- Job: close the back of a small stepper motor, carry the rear bearing and let four leads out at one side.
- Datum: the stator stack's rear end and the shaft axis; heights run rearward.
- Stack: 35 mm square, corners 42.4 k6, to be centred to about 0.01 mm.
- Bearing 16 × 5, from height 0.1 to 5.1, free to slide; behind it a 0.9 spring and a 0.2 shim. Load 27 N sideways, 25 N rearward.
- Shaft: 5 diameter, passes through.
- Four M3 pan-head screws on a 26 square, heads 5.5 × 2 seated at height 5.4, pulling 0.9 kN each. Heads may not stand out.
- Lead guide on the stack: 7.4 wide, 6.1 high, to be held down from above. Its wings, 10 wide and 4 high, end 15.95 from the axis and must be stopped from moving outward.
- Coils, board and leads: from 10 off the axis out to an octagon, 15.1 to its flats and 16.3 to its corners, up to height 5.4. Above height 3.3 they keep 4.2 away from each screw's axis.
- Indoors, dry. 50,000 a year.

Screw heads seated at 5.4 mm and 2 mm high set the depth: the cap is 7.5 mm, with counterbores 6 mm across and 2.1 deep that sink the heads.

It is die-cast in A380, then painted, turned on its inner side and drilled. The lead notch is 8.4 mm wide at the stack and open toward it, so the die forms it without a slide. The wall beside the notch overlaps the guide's wings by 0.8 mm a side and stops them. The room is 6.1 mm deep, so its floor bears on the guide.

Corner lips 2 mm high, the seat and the bearing pocket are turned in one chucking, since together they centre the bearing on the stack. The pocket is 6.2 mm deep for bearing, spring and shim, and leaves a 1.3 mm floor.

The counterbores come within about 0.2 mm of the room's corners. Bosses 7.8 mm across and 2.5 high thicken that to about 1 mm.

The model, in CadQuery:

```python
"""Rear cap. The outer end face is z = 0 and the seat on the stack z = CAP, so a height h in the brief is z = CAP - h; the leads leave at +x."""

import math
import cadquery as cq

FRAME = 35  # NEMA 14 flange
SHEET = 0.5
STATOR_SHEETS = 38
STACK = STATOR_SHEETS * SHEET
CAP = 7.5  # from a cap's end face to its seat on the stack
HOLE_PITCH = 26  # NEMA 14 holes, shared by the tie screws and the user's screws
TIE_HOLE = 3.2
CAP_CORNER_D, CAP_BLEND = 47, 1.5
SPIGOT_D = 42.4  # H7 inside the four corner lips, k6 over the stack's corners: a light push fit, 0.023 loose to 0.018 tight
REAR_LIP = 2
PILOT_H = 2
SHAFT_HOLE = 8
LEAD_IN = 0.3
REAR_EDGE_R = 0.6
NOTCH_W = 8.4
OUTER_DRAFT, INNER_DRAFT = 1, 3  # degrees
ROOM_SIDE, ROOM_DIAGONAL, ROOM_DEPTH = 16.3, 15.5, 6.1  # octagonal room for the coil ends, from the axis
ROOM_CORNER_R, ROOT_R = 1.5, 0.8
HUB_D = 18.6
HEAD_BORE, HEAD_DEPTH = 6, 2.1  # counterbores of the tie screws
BOSS_D, BOSS_H = 7.8, 2.5  # metal behind those counterbores
CORE_SHEETS = 14
CORE = CORE_SHEETS * SHEET
MAGNET_T = 2
GLUE_LINE = 0.05  # on each face of the magnet
COLLAR_W = MAGNET_T + 2 * GLUE_LINE
SPACER_T = 2
BEARING_D = 16
BEARING_W = 5
WAVE_H = 0.9
SHIM_T = 0.2
FRONT_BEARING_AT = 1.5
FRONT_CORE_AT = FRONT_BEARING_AT + BEARING_W + SPACER_T
COLLAR_AT = FRONT_CORE_AT + CORE
REAR_CORE_AT = COLLAR_AT + COLLAR_W
REAR_BEARING_AT = REAR_CORE_AT + CORE + SPACER_T
STACK_END = CAP + STACK
REAR_POCKET = REAR_BEARING_AT + BEARING_W + WAVE_H + SHIM_T - STACK_END
SEAT_DOWN = cq.Plane(origin=(0, 0, CAP), xDir=(1, 0, 0), normal=(0, 0, -1))  # the seat, facing the end face


def octagon(side, diagonal, corner_r):
    return (
        cq.Sketch()
        .rect(2 * side, 2 * side)
        .rect(2 * diagonal, 2 * diagonal, angle=45, mode="i")
        .vertices()
        .fillet(corner_r)
    )


def cap_outline():
    return (
        cq.Sketch()
        .rect(FRAME, FRAME)
        .circle(CAP_CORNER_D / 2, mode="i")
        .vertices()
        .fillet(CAP_BLEND)
    )


def cap_block(lip):
    """The outside, drafted both ways from the die's parting at the seat."""
    outline = cap_outline()
    rim = cq.Workplane("XY", origin=(0, 0, CAP)).placeSketch(outline).extrude(lip, taper=OUTER_DRAFT)
    return cq.Workplane(SEAT_DOWN).placeSketch(outline).extrude(CAP, taper=OUTER_DRAFT).union(rim)


def cap_room():
    """The cast room round the hub, with the screws' bosses and the lead notch."""
    floor, lean = CAP - ROOM_DEPTH, math.tan(math.radians(INNER_DRAFT))
    notch = (
        cq.Workplane(SEAT_DOWN)
        .center(FRAME / 2, 0)
        .rect(2 * CAP, NOTCH_W)
        .extrude(ROOM_DEPTH, taper=INNER_DRAFT)
    )
    hub = cq.Solid.makeCone(HUB_D / 2 + ROOM_DEPTH * lean, HUB_D / 2, ROOM_DEPTH, pnt=cq.Vector(0, 0, floor))
    boss = cq.Solid.makeCone(BOSS_D / 2 + BOSS_H * lean, BOSS_D / 2, BOSS_H)
    bosses = (
        cq.Workplane("XY", origin=(0, 0, floor))
        .rarray(HOLE_PITCH, HOLE_PITCH, 2, 2)
        .eachpoint(lambda loc: boss.moved(loc), True)
    )
    return (
        cq.Workplane(SEAT_DOWN)
        .placeSketch(octagon(ROOM_SIDE, ROOM_DIAGONAL, ROOM_CORNER_R))
        .extrude(ROOM_DEPTH, taper=INNER_DRAFT)
        .union(notch)
        .cut(cq.Workplane(obj=hub))
        .cut(bosses)
        .faces("<Z")
        .edges()
        .fillet(ROOT_R)
    )


def cap_seats(lip, pocket):
    """What one chucking turns out: spigot, bearing pocket and shaft opening, with their lead-ins."""
    return (
        cq.Workplane("XZ")
        .polyline([
            (0, -PILOT_H), (SHAFT_HOLE / 2, -PILOT_H), (SHAFT_HOLE / 2, CAP - pocket), (BEARING_D / 2, CAP - pocket),
            (BEARING_D / 2, CAP - LEAD_IN), (BEARING_D / 2 + LEAD_IN, CAP), (SPIGOT_D / 2, CAP),
            (SPIGOT_D / 2, CAP + lip - LEAD_IN), (SPIGOT_D / 2 + LEAD_IN, CAP + lip), (0, CAP + lip),
        ])
        .close()
        .revolve(360, (0, 0, 0), (0, 1, 0))
    )


cap = (
    cap_block(REAR_LIP)
    .faces("<Z")
    .edges()
    .fillet(REAR_EDGE_R)
    .cut(cap_room())
    .cut(cap_seats(REAR_LIP, REAR_POCKET))
    .faces("<Z")
    .workplane(origin=(0, 0, 0))
    .rarray(HOLE_PITCH, HOLE_PITCH, 2, 2)
    .cboreHole(TIE_HOLE, HEAD_BORE, HEAD_DEPTH)
)

result = cap
```
